- Insulating carrier for a live brass brush guide in a vacuum motor. Guide and holder come out together when a service shop renews the brush.
- Origin: the shaft axis and the brush's centre line; x outward, heights toward the cooling fan.
- Guide: 9.25 wide, 10.25 high, from x = 16 to 54.5. A tab hangs from its outer end, and a soldered tail stands out behind it. The spring inside pushes outward with 3.6 N.
- Bracket, of bakelite: a channel 13.55 mm wide at its floor, height −5.1, open outward. Its side faces are at height 5.1, with a pilot for a 2.9 mm screw at (37, −13). They are clear from x = 32 outward, but for a clamp screw's head at (34.8, 13), 8 mm wide and 3.5 mm high. Near the shaft a roof lies at 7.7.
- Cooling fan overhead, radius 35; it stays on during service.
- Cap, inside: roof at 11.1; half-width 18.6 out to x = 43, then 7.2 out to x = 59. Cooling air should not slip past over the bracket's leg, x = 31 to 42.
- 600,000 a year.

Service decides the layout: the holder slides out along the brush, and its only screw, at (37, −13), is 39 mm from the shaft, so a screwdriver passes outside the 35 mm fan.

It is injection moulded in flame-retardant, glass-filled nylon, as an upturned trough open below. The guide is pushed in from there. The upper half of the trough is 0.08 mm narrower than the guide and grips it; the lower half flares by 2 degrees to lead it in. Walls are 2 mm, and thin to about 1.7 mm at the open edge. The end wall takes the spring's 3.6 N, and a slot in it leaves room for the soldered tail.

Outside, the trough is 13.25 mm wide and has about a quarter millimetre a side in the channel. The top plate ends at 7.1, under the roof, and spreads into an ear for the screw. A cross fin, 1.6 mm thick, rises to 10.7 and fills the gap under the cap, so the air has to pass the windings.

The model, in FreeCAD:

```python
"""Brush holder. Grips the guide, and with it slides into the bracket as one cartridge.

Heights (z) run from the motor's inlet face; the brush's centre line lies at z = 126.125.
"""

import math

import FreeCAD as App
import Part
from FreeCAD import Vector

DRAFT, PIN_DRAFT = 1, 0.6
FIT = 0.08  # interference of press fits in nylon, on the diameter
SCREW_CLEAR = 3.2
HOLE_Y = 13
BRASS = 0.5
BRUSH_Z = 121.5
BRUSH_T = 8
BRUSH_W = 9
BRUSH_PLAY = 0.25
GUIDE_END = 54
TAIL_HOLE = 1.4
GUIDE_Y = (BRUSH_T + BRUSH_PLAY) / 2 + BRASS
GUIDE_Z, GUIDE_TOP = BRUSH_Z - BRASS, BRUSH_Z + BRUSH_W + BRUSH_PLAY + BRASS
BRUSH_MID = (GUIDE_Z + GUIDE_TOP) / 2
HOLDER_FROM = 18
HOLDER_T = 2
HOLDER_SCREW = (37, -HOLE_Y)
HOLDER_Y = GUIDE_Y + HOLDER_T
FIN_X, FIN_T, FIN_Y, FIN_TOP = 40.2, 1.6, 18.3, 136.8  # closes the gap over the leg


def rectangle(x0, x1, y, z):
    """A rectangular wire from x0 to x1 and -y to y at z."""
    return Part.makePolygon(
        [Vector(x0, -y, z), Vector(x1, -y, z), Vector(x1, y, z), Vector(x0, y, z), Vector(x0, -y, z)]
    )


def block(x0, x1, y, z0, z1, draft=DRAFT):
    """A block from x0 to x1 and -y to y at z0, which narrows toward z1."""
    inset = abs(z1 - z0) * math.tan(math.radians(draft))
    return Part.makeLoft(
        [rectangle(x0, x1, y, z0), rectangle(x0 + inset, x1 - inset, y - inset, z1)], True, True
    )


back, top, (x, y) = GUIDE_END + BRASS, GUIDE_TOP + HOLDER_T, HOLDER_SCREW
holder = block(HOLDER_FROM, back + HOLDER_T, HOLDER_Y, GUIDE_TOP, GUIDE_Z, PIN_DRAFT)
holder = holder.cut(block(HOLDER_FROM - 1, back + 0.05, GUIDE_Y - FIT / 2, GUIDE_TOP, BRUSH_MID, 0))
holder = holder.cut(block(HOLDER_FROM - 1, back + 0.05, GUIDE_Y - FIT / 2, BRUSH_MID, GUIDE_Z, -2))
holder = holder.cut(
    block(GUIDE_END, back + 2 * HOLDER_T, TAIL_HOLE + 0.5, GUIDE_TOP, GUIDE_Z, -PIN_DRAFT)
)  # room for the tail's solder
holder = holder.fuse(block(HOLDER_FROM, back + HOLDER_T, HOLDER_Y, GUIDE_TOP, top))
ear = block(x - 4, FIN_X + 0.5, FIN_Y / 2 - 0.2, GUIDE_TOP, top)  # ear for the screw
holder = holder.fuse(ear.translated(Vector(0, -FIN_Y / 2, 0)))
holder = holder.fuse(block(FIN_X, FIN_X + FIN_T, FIN_Y, GUIDE_TOP, FIN_TOP))
holder = holder.cut(Part.makeCylinder(SCREW_CLEAR / 2, 2 * HOLDER_T, Vector(x, y, top - HOLDER_T)))

result = holder.removeSplitter()
Part.show(result)
```
